Eight of these join the pressed steel wheels of a skid-steer robot to their axles, 960 a year. Distances are from the wheel's middle plane, outward positive.

The axle has a shoulder 32 mm in diameter at −37 mm, then a 25 mm seat with two opposite keys, 8 mm wide, 40 mm long and 3 mm proud. Its M16 × 1.5 thread starts at +10 mm and takes a flange nut. The wheel's disc, 2.3 mm thick, has its inner face at +4.5 mm, a 44.5 mm bore and four 11 mm holes on a 90 mm circle. One wheel may pass 357 N m and land with 2.1 kN. Mud and water reach everything, and wheels are changed from outside.

The hub is clamped between the axle's shoulder and its nut, so its boss runs from −37 to +8 mm. It is turned from C45 bar and zinc plated against the mud.

The keys decide the steel. At the seat 357 N m is 28.6 kN, and on two keys with 32 mm of straight flank this presses about 150 MPa. An aluminium hub would wear at that pressure under reversing loads.

The boss is 44 mm in diameter and stands out past the flange, so it centres the wheel before any bolt is in. A 110 mm flange, 10 mm thick, has four M10 threads on the 90 mm circle; that is one diameter of thread, and no nuts are needed behind the wheel.

Between the bolts, four 24 mm holes remove about 140 g from each hub. A 3 mm fillet joins flange and boss on the inside, where the wheel's side loads bend the flange.

The part in FreeCAD (millimetres):

```python
"""Hub."""

import math

import FreeCAD as App
import Part
from FreeCAD import Vector

DISC_T = 2.3
DISC_BASE = 3.8  # levels of the disc's outer face, from the wheel's middle
DISC_DISH = DISC_BASE + 3
WHEEL_BOLTS = 4
WHEEL_BOLT_R = 45
HUB_FACE, HUB_BACK, HUB_NOSE = DISC_DISH - DISC_T, -37, 8
HUB_D, HUB_T, HUB_BOSS, HUB_BORE, HUB_HOLE_D, HUB_HOLE_R = 110, 10, 44, 25, 24, 39
KEY_W = 8
KEY_RISE = 3.3
BOSS_FILLET = 3


def holes(radius, circle_r, start_angle=0):
    """Cutters for a ring of through holes."""
    cutters = []
    for i in range(WHEEL_BOLTS):
        a = math.radians(start_angle + i * 360 / WHEEL_BOLTS)
        cutters.append(Part.makeCylinder(radius, 100, Vector(circle_r * math.cos(a), circle_r * math.sin(a), -50)))
    return cutters


bore, boss, rim, back = HUB_BORE / 2, HUB_BOSS / 2, HUB_D / 2, HUB_FACE - HUB_T

# Half section (radius, z), from the outer end of the boss fillet round to its lower end
points = [(boss + BOSS_FILLET, back), (rim - 0.5, back), (rim, back + 0.5), (rim, HUB_FACE - 0.5), (rim - 0.5, HUB_FACE),
          (boss, HUB_FACE), (boss, HUB_NOSE - 1), (boss - 1, HUB_NOSE), (bore + 0.5, HUB_NOSE), (bore, HUB_NOSE - 0.5), (bore, HUB_BACK + 0.5),
          (bore + 0.5, HUB_BACK), (boss - 1, HUB_BACK), (boss, HUB_BACK + 1), (boss, back - BOSS_FILLET)]
points = [Vector(r, 0, z) for r, z in points]
k = BOSS_FILLET * (1 - math.sqrt(0.5))
fillet = Part.Arc(points[-1], Vector(boss + k, 0, back - k), points[0]).toShape()
outline = Part.Wire(Part.makePolygon(points).Edges + [fillet])
hub = Part.Face(outline).revolve(Vector(0, 0, 0), Vector(0, 0, 1), 360)

key_l = HUB_BORE + 2 * KEY_RISE
hub = hub.cut(Part.makeBox(key_l, KEY_W, 100, Vector(-key_l / 2, -KEY_W / 2, -50)))  # both keyways
hub = hub.cut(holes(10 / 2, WHEEL_BOLT_R))
hub = hub.cut(holes(HUB_HOLE_D / 2, HUB_HOLE_R, start_angle=180 / WHEEL_BOLTS))

result = hub.removeSplitter()
Part.show(result)
```
